- Holds the fixed end of a hanging cable chain beside a robot's arm.
- Seat: the left edge of an upright plate, 25 mm wide. y is 0 at that plate's front and 25 at its back; z is up from its lower end.
- Threads in the seat: M6, 14 mm deep, at y 12.5, z 135 and 215.
- Chain end: a 3 mm thick ear on the side away from the arm, with M5 screws at y −67.5 and −43.5, z 193.
- The arm's side slides past 5 mm inside the plane of the seat, from y −45 forward. Nothing may stand out toward it.
- Chain and cables pull with about 110 N in a quick stop, in any direction.
- Number per year: 100.

The seat and the chain's ear face the same way, so a flat plate joins them. Any fold or nut on the inner side would use up the 5 mm left for the arm.

It is laser-cut from 5 mm S235, drilled, tapped and powder coated. The M5 holes are threaded in the plate itself, which gives 5 / 0.8 = 6 turns. An 8 mm screw passes the 3 mm ear and ends flush with the inner face.

The outline runs from y −78 to 25 and from z 120 to 230. That covers the full width of the seat and leaves 10.5 mm from the front M5 hole's centre to the edge.

A sideways pull of 110 N acts 68 mm from the M6 screws. On 110 × 5² / 6 = 458 mm³ that is 16 MPa, so the threads set the thickness, not the load.

The part in build123d (millimetres):

```python
"""Chain bracket."""

import math
from functools import cache
from build123d import *

UP = (0, 0, 1)
RIGHT = (1, 0, 0)
BACK = (0, 1, 0)


def pm(half, middle=0):
    return [middle - half, middle + half]


def around(centres, pattern):
    return [(x + dx, y + dy) for x, y in centres for dx, dy in pattern]


def pairs(xs, ys):
    return [(x, y) for x in xs for y in ys]


GRIND = 0.5
CLEARANCE = {3: 3.4, 4: 4.5, 5: 5.5, 6: 6.6, 8: 9, 10: 11, 12: 13.5, 16: 17.5}
RAM_FRONT = -340
FLANGE_T = 20 - GRIND
NOSE_T = 25
NOSE_Z = 770
NOSE_Y = RAM_FRONT - FLANGE_T - NOSE_T
SMALL_CHAIN = dict(h=36, w=66, wall=4, side=4, lanes=17, d=20)
CHAIN_EAR_SCREWS = pairs(pm(12), [68])
Z_CHAIN = dict(SMALL_CHAIN, r=100, stubs=(30, 30))
Z_LOOP = (-153, -540, 860)
Z_FIXED_END = 895
Z_BRACKET_T = 5
Z_BRACKET_SCREWS_Z = (135, 215)


def at(points, way=UP):
    """Places whose z axis points the given way."""
    return [Plane(origin=p, x_dir=BACK if way[0] else RIGHT, z_dir=way).location for p in points]


def on_x(points, x, way):
    return at([(x, y, z) for y, z in points], way)


def drill(places, d, depth):
    with Locations(*places):
        Hole(d / 2, depth)


def clear(places, m, depth):
    drill(places, CLEARANCE[m], depth)


def tap(places, m, depth):
    """A thread through a wall, drawn at its major diameter."""
    drill(places, m, depth)


def outline(points):
    """A closed outline; a third number rounds that corner."""
    corners = []
    for k, p in enumerate(points):
        here, before, after = (Vector(*q[:2]) for q in (p, points[k - 1], points[(k + 1) % len(points)]))
        if len(p) < 3 or not p[2]:
            corners.append((here, None, here))
            continue
        a, b = (before - here).normalized(), (after - here).normalized()
        half = math.radians(a.get_angle(b)) / 2
        run = p[2] / math.tan(half)
        corners.append((here + a * run, here + (a + b).normalized() * (p[2] / math.sin(half) - p[2]), here + b * run))
    if sum(p[0] * q[1] - q[0] * p[1] for p, q in zip(points, [*points[1:], points[0]])) < 0:
        corners = [c[::-1] for c in corners[::-1]]
    edges = []
    for (start, crown, end), following in zip(corners, corners[1:] + corners[:1]):
        if crown is not None:
            edges.append(Edge.make_three_point_arc(start, crown, end))
        if (following[0] - end).length > 1e-6:
            edges.append(Edge.make_line(end, following[0]))
    return Face(Wire(edges))


def rounded(x, y, r):
    return outline([(x[0], y[0], r), (x[1], y[0], r), (x[1], y[1], r), (x[0], y[1], r)])


def slab(section, axis, span, mode=Mode.ADD):
    """Extrudes a section along x (drawn in y, z), y (drawn in x, z) or z (drawn in x, y)."""
    plane = {"x": Plane.YZ.offset(span[0]), "y": Plane.XZ.offset(-span[1]), "z": Plane.XY.offset(span[0])}[axis]
    extrude(plane * section, amount=span[1] - span[0], dir=plane.z_dir, mode=mode)


Z_FIXED_EAR = around([(Z_LOOP[1] + Z_CHAIN["r"] - NOSE_Y, Z_FIXED_END - NOSE_Z)], CHAIN_EAR_SCREWS)


@cache
def make_chain_bracket():
    low, high = Z_BRACKET_SCREWS_Z
    with BuildPart() as part:
        slab(rounded((-78, NOSE_T), (low - 15, high + 15), 6), "x", (-Z_BRACKET_T, 0))
        clear(on_x(pairs([NOSE_T / 2], Z_BRACKET_SCREWS_Z), 0, RIGHT), 6, Z_BRACKET_T)
        tap(on_x(Z_FIXED_EAR, 0, RIGHT), 5, Z_BRACKET_T)
    return part.part


result = make_chain_bracket()
```
